In a powered prosthetic hand, this slider turns a crank's swing into the pull on four fingers. Datum: drive axis, X to the fingertips, Y to the thumb, at mid-stroke; depths from the chassis floor.
- Slides 4.5 mm forward and 4.6 back on three guides, 3.92 wide and 6.92 long, at (16.6, 10), (-19.4, 0), (11.4, -15.7).
- Carries a steel cam shoe, underside 3 deep, with a 1 mm lip below it beside the track: M2.5 screws at (-10.5, -7), (-16, 6.7); 3 mm dowel at (-8, 0).
- Keeps the 8 mm roller, 4.05 deep, on its 4 mm pin at x = -0.26; both swing between y = -5 and -1, and the pin ends 4.8 deep.
- Link anchors, M3, at (26.7, 21), (26, -1); ball studs, M2, at (13.5, -23.2), (-1.5, -23.2); all seated 2 deep.
- Each anchor's link pulls 300 N, 30° upward.
- Stops the 6.4 mm crank post at (0, 7.6) open and (5.3, -5.5) shut.
- Thumb link passes 6 deep.
- 300 a year.

The guides, shoe and four links all meet near one level, so a flat plate does the job. It is milled from 7075 for strength at low mass, and anodised because its slots rub on the guides.

The anchor seats put the top face 2 mm deep, and the thumb link below allows a thickness of 3 mm. Each slot is 4 mm wide, 0.08 more than its guide. The two front slots are 16.1 mm long for the 9.1 mm stroke; the rear one is open at the plate's back edge and 14.3 mm long, which still covers its guide's flats at both ends of the stroke.

The shoe sits in a recess 1 mm deep. A pocket goes 1.2 mm deeper for the roller and the shoe's lip, and leaves a floor of 0.8 mm. This ledge reaches 1.5 mm under the roller's edge, so the roller cannot drop off its pin.

The post passes through a large window. One edge at x = -7.65 stops it when the hand is open, another at y = -8.67 when it is shut. Round the M2 studs the plate is thinned to 1.7 mm, so their nuts stand only 0.3 mm below the underside.

The part in CadQuery (millimetres):

```python
"""Yoke. Z points up to the chassis floor; the part's zero is its top face, 2 mm below that floor."""

import math
import cadquery as cq

CLEAR = {2: 2.3, 2.5: 2.8, 3: 3.3}
YOKE_Z = -14.5
YOKE_T = 3
SHOE_Z = -15.5
FLOOR_Z = -12.5


def polar(r, angle):
    return r * math.cos(math.radians(angle)), r * math.sin(math.radians(angle))


GUIDES = [polar(19.4, angle) for angle in (31, 180, 306)]  # the first stands between the two finger links
GRIP_RANGE = (-60, 76)
CRANK_R = 5
CRANK_PHASE = 3
ROLLER_D = 8
THUMB_CRANK_R = 7.6
THUMB_PHASE = 30
POST_D = 6.4
ROLLER_AT = polar(CRANK_R, -90 - CRANK_PHASE)
YOKE_RANGE = [CRANK_R * math.sin(math.radians(a + CRANK_PHASE)) + ROLLER_AT[0] for a in GRIP_RANGE]
POST_STOP_X = polar(THUMB_CRANK_R, THUMB_PHASE - GRIP_RANGE[0])[0] - POST_D / 2 + YOKE_RANGE[0]  # the yoke's window stops the post at both ends
POST_STOP_Y = polar(THUMB_CRANK_R, THUMB_PHASE - GRIP_RANGE[1])[1] - POST_D / 2
TRACK = (ROLLER_AT[0] - ROLLER_D / 2, ROLLER_AT[0] + ROLLER_D / 2)
TRACK_END_Y, TRACK_R, JAW_X, JAW_Y, JAW_R, SHOE_GAP = -9.3, 3.9, 6.4, -14, 6.2, 0.4  # the shoe's outer jaw opens the hand
ROLLER_LEDGE = 1.5  # the yoke reaches so far under the edge of the track, and keeps the roller on its pin
ROLLER_L = 3.9
ROLLER_END_PLAY = 0.3
SHOE_LIP_W = 1.2
SHOE_LIP_ROOT = 0.2
SHOE_LIP_X, LEDGE_Z = TRACK[0] - SHOE_LIP_W, FLOOR_Z - ROLLER_L - ROLLER_END_PLAY
GUIDE_W = 4
GUIDE_FLAT = 3
SHOE_SCREWS, SHOE_DOWEL, SHOE_DOWEL_D = [(-10.5, -7), (-16, 6.7)], (-8, 0), 3
YOKE_EDGE = [
    (30.3, 24.8, 3.5), (30.3, -4, 3), (23.5, -11, 6), (19.5, -26, 3), (-4.7, -26, 2.5), (-1, -12.9, 4.3), (-14, -10.6, 6), (-25.6, -6.2, 2),
    (-25.6, 4.6, 1.5), (-18.5, 10, 4), (-7, 14, 8), (5, 20.5, 8)
]
NUT_STEP_Y, NUT_STEP_T = -20.1, 1.7
YOKE_WINDOW = [
    (TRACK[0] + ROLLER_LEDGE, -8, 2), (5.6, -8, 2), (7, POST_STOP_Y, 2), (14.5, POST_STOP_Y, 3), (14.5, 1.9, 5), (3.2, 11.2, 5),
    (POST_STOP_X, 11.2, 3.5), (POST_STOP_X, 5.6, 3.5), (TRACK[0] + ROLLER_LEDGE, 2.4, 2)
]
YOKE_RECESS = [
    (JAW_X + SHOE_GAP, JAW_Y - SHOE_GAP, JAW_R + SHOE_GAP), (JAW_X + SHOE_GAP, 5), (-5, 9.8, 2), (-30, 9.8), (-30, 3.7), (-13.8, 3.7, 1),
    (-13.8, JAW_Y - SHOE_GAP)
]
ROLLER_POCKET = [
    (TRACK[1], TRACK_END_Y, TRACK_R), (TRACK[1], 5), (SHOE_LIP_X - SHOE_LIP_ROOT, 5), (SHOE_LIP_X - SHOE_LIP_ROOT, TRACK_END_Y, TRACK_R)
]
FINGERS = {
    "little": ((17.5, -35.5, 2), -7, 6, 20.5, 36),
    "ring": ((33, -20.5, 8), -3, 4, 35, 43),
    "middle": ((40, -1, 10), 0, 0, 32, 45.5),
    "index": ((40, 21, 10), 0, 0, 29, 42.5)
}
LEVER = {"little": polar(11.2, 55), "ring": polar(11, 36), "middle": polar(10.5, 36), "index": polar(10.5, 36)}
LINK_L = 21.2
ANCHOR_PIN_Z = 3.4
ANCHOR_HOLE = 3.1
STUDS = {"ring": (13.5, -23.2), "little": (-1.5, -23.2)}
STUD_HOLE = 2.1
KNUCKLE_AT = {name: cq.Location(pivot, (0, flexion, splay)) for name, (pivot, splay, _, flexion, _) in FINGERS.items()}


def point(place, *xyz):
    return (place * cq.Location(xyz)).toTuple()[0]


LINK_PINS = {name: point(KNUCKLE_AT[name], x, 0, -z) for name, (x, z) in LEVER.items()}
ANCHORS = {
    name: (LINK_PINS[name][0] - math.sqrt(LINK_L**2 - (LINK_PINS[name][2] - YOKE_Z - ANCHOR_PIN_Z) ** 2), LINK_PINS[name][1])
    for name in ("index", "middle")
}


def outline(corners):
    """A polygon; a corner's third number is its radius."""
    path, end = cq.Workplane("XY"), None
    for before, corner, after in zip(corners[-1:] + corners[:-1], corners, corners[1:] + corners[:1]):
        at, r = cq.Vector(*corner[:2]), corner[2] if len(corner) > 2 else 0
        back, on = (cq.Vector(*before[:2]) - at).normalized(), (cq.Vector(*after[:2]) - at).normalized()
        half = back.getAngle(on) / 2
        start = at + back * (r / math.tan(half))
        if end is None:
            path = path.moveTo(start.x, start.y)
        elif (start - end).Length > 1e-6:
            path = path.lineTo(start.x, start.y)
        end = at + on * (r / math.tan(half))
        if r:
            middle = at + (back + on).normalized() * (r / math.sin(half) - r)
            path = path.threePointArc((middle.x, middle.y), (end.x, end.y))
    return path.close()


def slab(corners, start, end):
    """Extrudes an outline between two heights."""
    return outline(corners).extrude(end - start).translate((0, 0, start))


yoke = (
    slab(YOKE_EDGE, -YOKE_T, 0)
    .cut(slab(YOKE_WINDOW, -YOKE_T, 0))
    .cut(slab(YOKE_RECESS, SHOE_Z - YOKE_Z, 0))
    .cut(slab(ROLLER_POCKET, LEDGE_Z - YOKE_Z, 0))
    .cut(slab([(-30, -30), (30, -30), (30, NUT_STEP_Y), (-30, NUT_STEP_Y)], -YOKE_T, -NUT_STEP_T))
)


def bore(d, spots):
    return cq.Workplane("XY").pushPoints(list(spots)).circle(d / 2).extrude(-YOKE_T)


guide_slots = (
    cq.Workplane("XY")
    .pushPoints([(x + sum(YOKE_RANGE) / 2, y) for x, y in GUIDES])
    .slot2D(YOKE_RANGE[1] - YOKE_RANGE[0] + GUIDE_FLAT + GUIDE_W, GUIDE_W)
    .extrude(-YOKE_T)
)

result = (
    yoke.cut(guide_slots)
    .cut(bore(ANCHOR_HOLE, ANCHORS.values()))
    .cut(bore(STUD_HOLE, STUDS.values()))
    .cut(bore(CLEAR[2.5], SHOE_SCREWS))
    .cut(bore(SHOE_DOWEL_D, [SHOE_DOWEL]))
)
```
